- Closes the service opening in the rear wall of an outdoor gas fire table, and lets warm air out of the body.
- Opening: 440 × 200 mm, corners rounded to 16 mm, in a flat cast wall. Positions are from its centre.
- Four M5 threaded inserts at ±160 mm across and ±118 mm up and down. They are bonded in, so their places vary a little.
- Free area for air: at least 120 cm², as high as possible.
- Fingers must not reach the gas parts behind. The nearest, a gas line, runs 160 mm behind the wall's outer face.
- Rain, frost and warm air; removed for service with a screwdriver.
- 500 a year.

Nothing here needs a fold, so the hatch is a flat plate, laser cut from 2 mm 304 stainless. It measures 500 × 260 mm and laps the wall by 30 mm all round, which takes in the screws 18 mm outside the opening.

Thirty slots of 60 × 8 mm give 140 cm². They fill the upper half, from 24 to 96 mm above centre, where the warm air gathers; the lower half stays closed. A width of 8 mm is too narrow for an adult's finger. A small child's can pass, but is far too short to reach the gas line 160 mm behind.

Screw holes are 6.5 mm for M5, so each insert may be 0.75 mm out of place. The corners are rounded to 8 mm.

CAD program (CadQuery, mm):

```python
"""Hatch."""

import cadquery as cq

INSIDE_R = 8
HATCH = (440, 200)
HATCH_LAP = 30
HATCH_SCREWS = [(x * 160, y * 118) for x in (-1, 1) for y in (-1, 1)]
HATCH_SLOT, SLOT_PITCH, SLOT_COUNT, SLOTS_UP = (60, 8), (70, 16), (6, 5), 60
PANEL_T = 2
M5_LOOSE = 6.5

slots = (
    cq.Workplane("XY", origin=(0, SLOTS_UP, 0))
    .rarray(*SLOT_PITCH, *SLOT_COUNT)
    .slot2D(*HATCH_SLOT)
    .extrude(PANEL_T)
)
screw_holes = (
    cq.Workplane("XY")
    .pushPoints(HATCH_SCREWS)
    .circle(M5_LOOSE / 2)
    .extrude(PANEL_T)
)

hatch = (
    cq.Workplane("XY")
    .rect(HATCH[0] + 2 * HATCH_LAP, HATCH[1] + 2 * HATCH_LAP)
    .extrude(PANEL_T)
    .edges("|Z")
    .fillet(INSIDE_R)
    .cut(slots)
    .cut(screw_holes)
)

result = hatch
```
